The lid of a docking station's dust tank has a raised hood, but the hood stops short of the front because the lid's snap hook is moulded there through an open window. Please design the piece that completes the hood and hides that window.

Datum: the lid's flat top, its front edge and its centre line. The hood is 100 mm wide at its foot and 42 mm high, and its faces lean in by 2°. Its closed front wall stands 28 mm behind the edge. The window is 14 mm wide and lies 5.6 to 8.1 mm behind the edge. A low rib, 92 mm wide and 2 mm high, crosses the lid 16 to 17.5 mm behind the edge and must be cleared.

There is no suction on this side of the hood. A hand may push or lift here with about 10 N. It is the most visible corner of the tank, so the joint with the hood should look intended. We build 50,000 stations a year, with one of these in each.

Seen from the front, this piece is the hood, so it takes the hood's width, height and 2° lean. It is injection moulded in ABS, with 2 mm walls that are ample for a 10 N push.

It is a cap with front, top and two sides, open below and behind. The open underside lets the mould's core form the inside and draw out downward without a slide. The lower edge stands on the lid's flat top and can be welded there.

The front face begins 5 mm behind the lid's edge, just ahead of the window, so the window is covered. The front corners have a 6 mm radius. Inside, the cap is 96 mm wide and clears the 92 mm rib by 2 mm a side.

The rear edges follow the lean of the hood's front wall and stop 0.4 mm before it. That leaves an even shadow line, where a butted joint would show every small error.

The model, in CadQuery:

```python
"""Dust nose. The hood's front end: it covers the window of the hook.
The lid's flat top lies at z = 342, its front edge at y = 7 and its centre line at x = -147; y runs to the back, z up."""

from math import radians, tan
import cadquery as cq

THIN = 2
CORNER_R = 1
INSIDE_BACK = 264.7  # behind the whole hood; the cut at the seam runs back to here
DUST_FLANGE_TOP = 342
HOOD, HOOD_R, HOOD_TOP, HOOD_DRAFT, HOOD_SEAM, SEAM_GAP = (-197, -97, 12, 249), 6, 384, 2, 35, 0.4


def lean(height, angle):
    return height * tan(radians(angle))


def wider(plan, by):
    return plan[0] - by, plan[1] + by, plan[2] - by, plan[3] + by


def block(plan, radius, start, end, draft):
    """A block with rounded corners, its sides leaning in by the draft from start to end."""
    left, right, front, back = plan
    outline = cq.Sketch().rect(right - left, back - front).vertices().fillet(radius).reset()
    return (
        cq.Workplane("XY", origin=((left + right) / 2, (front + back) / 2, start))
        .placeSketch(outline)
        .extrude(end - start, taper=draft)
    )


def nose_cut():
    """Side view of all that lies behind the seam between nose and hood."""
    end, low, high = HOOD_SEAM - SEAM_GAP, DUST_FLANGE_TOP - 1, HOOD_TOP + 1
    return [(end, low), (INSIDE_BACK, low), (INSIDE_BACK, high), (end + lean(high - low, HOOD_DRAFT), high)]


hood = block(HOOD, HOOD_R, DUST_FLANGE_TOP, HOOD_TOP, HOOD_DRAFT)
cavity = (
    block(wider(HOOD, -THIN), HOOD_R - THIN, DUST_FLANGE_TOP, HOOD_TOP - THIN, HOOD_DRAFT)
    .faces(">Z")
    .edges()
    .fillet(CORNER_R)
)
behind_seam = (
    cq.Workplane("YZ", origin=(HOOD[0] - 1, 0, 0))
    .polyline(nose_cut())
    .close()
    .extrude(HOOD[1] - HOOD[0] + 2)
)

result = hood.cut(cavity).cut(behind_seam)
```
